The outer end of a drone's motor pod is an open metal section 110 mm wide, with M4 threads 50 mm either side of centre and 34 mm above and below it. On its sides, 16 mm behind the end face and 46 mm above and below centre, stand the heads of M5 cap screws, 8.5 mm across and 5 mm high. This part closes that end against rain, sun and rotor wash, and also shields the controllers' terminals on both sides, which lie 61 to 73 mm from the centre, 20 mm up and down, and from 4 to 28 mm behind the end face. Leads turn just inside the opening, it carries no load, it is the face that people see, and 400 are needed a year.

A flat sheet could close the end, but could not reach back over the terminals. At 400 a year a small mould pays for a shape that would otherwise need bending and joining. ASA stands sun and rain without paint.

The cover is a shallow dish, 162 by 109 mm and 9 mm deep, with 2.6 mm walls. On each side a skirt runs 25 mm back round the terminals, nearly 4 mm clear of them at the closest, and stops 3 mm short of the controllers. The skirts leave out the middle 122 mm, where the metal section stands with the M5 heads on its sides, which reach out to 60 mm from the centre. A gap of 116 mm would clear the section itself, but the skirts' edges would pass the heads with only 0.03 mm to spare, less than a moulding's scatter. At 122 mm they clear the heads by 1 mm and still span the terminals, but for under half a millimetre at the skirts' drafted tips.

All walls have 1 degree of draft and it parts at the rim, so it needs no slides. The screws sit in wells 6.4 mm deep, which bring their heads down to a 2.6 mm floor resting on the metal, so tightening does not bow the face. The face is bevelled toward both sides and has a 54 mm recess for a badge.

The model, in build123d:

```python
"""Front cover. z = 0 lies on the metal section's end face, z points out of the pod and y up; the skirts reach back over the controllers' terminals."""

from build123d import *

POD_W = 55
COVER_SCREWS = [(y, z) for y in (-50, 50) for z in (-34, 34)]
COVER_OUTLINE = [(34, 54.5), (50, 42), (65, 42), (81, 20)]  # one quarter
COVER_WALL = 2.6
COVER_DEPTH = 9
COVER_SKIRT = 25
BADGE_D = 54
COVER_DIMPLES, COVER_DIMPLE_D = [(y, z) for y in (-38, 38) for z in (-39, 39)], 5
DRAFT = 1
DOWN = (0, 0, -1)
HANGING = (Align.CENTER, Align.CENTER, Align.MAX)


def both_sides(half):
    """A closed outline from its half at +x."""
    return [*half, *((-x, *rest) for x, *rest in reversed(half))]


def outline(points, radius=0, plane=Plane.XY):
    """A polygon, its corners rounded; a point may name a radius of its own as a third value."""
    radii = [p[2] if len(p) > 2 else radius for p in points]
    with BuildSketch() as shape:
        with BuildLine():
            Polyline([p[:2] for p in points], close=True)
        make_face()
        for r in sorted(set(radii) - {0}):
            corners = [Vector(*p[:2]) for p, own in zip(points, radii) if own == r]
            fillet([v for v in shape.vertices() if any((Vector(v) - c).length < 1e-6 for c in corners)], r)
    face = shape.sketch.face()
    return plane * (face if face.normal_at().Z > 0 else -face)


def quartered(quarter):
    """A closed outline from its quarter at +x, +y, listed from the top toward the side."""
    return both_sides([*quarter, *((x, -y, *rest) for x, y, *rest in reversed(quarter))][::-1])


def cover_roof(drop):
    """The room under the front cover's face, which is bevelled toward both sides."""
    _, _, (shoulder, _), (side, _) = COVER_OUTLINE
    return outline(both_sides([(side + 1, -1), (side + 1, COVER_DEPTH - 5 - drop), (shoulder - 4, COVER_DEPTH - drop)]), plane=Plane.XZ)


def cover_room():
    with BuildSketch() as plan:
        add(outline(quartered(COVER_OUTLINE), 4))
        offset(amount=-COVER_WALL)
        with Locations(COVER_SCREWS):
            Circle(6.6, mode=Mode.SUBTRACT)
        offset(amount=-1.2)
        offset(amount=1.2)
    with BuildPart() as room:
        extrude(plan.sketch, COVER_DEPTH, taper=DRAFT)
        extrude(cover_roof(COVER_WALL), 60, both=True, mode=Mode.INTERSECT)
    return room.part


with BuildSketch() as skirts:
    add(plan := outline(quartered(COVER_OUTLINE), 4))
    add(offset(plan, -COVER_WALL, mode=Mode.PRIVATE), mode=Mode.SUBTRACT)
    Rectangle(2 * POD_W + 12, 200, mode=Mode.SUBTRACT)  # clears the M5 heads, which stand 5 out from the section's sides
room = cover_room()
with BuildPart() as cover:
    extrude(plan, COVER_DEPTH, taper=DRAFT)
    extrude(cover_roof(0), 60, both=True, mode=Mode.INTERSECT)
    add(room, mode=Mode.SUBTRACT)
    extrude(skirts.sketch, COVER_SKIRT, dir=DOWN, taper=DRAFT)
    with Locations((0, 0, COVER_DEPTH)):
        Cone(BADGE_D / 2 - 0.5, BADGE_D / 2, 0.8, align=HANGING, mode=Mode.SUBTRACT)
        with Locations(COVER_DIMPLES):
            Cone(COVER_DIMPLE_D / 2 - 0.5, COVER_DIMPLE_D / 2, 0.8, align=HANGING, mode=Mode.SUBTRACT)
        with Locations(COVER_SCREWS):
            Cone(4.2, 4.4, COVER_DEPTH - COVER_WALL, align=HANGING, mode=Mode.SUBTRACT)
            Hole(2.3)

result = cover.part
```
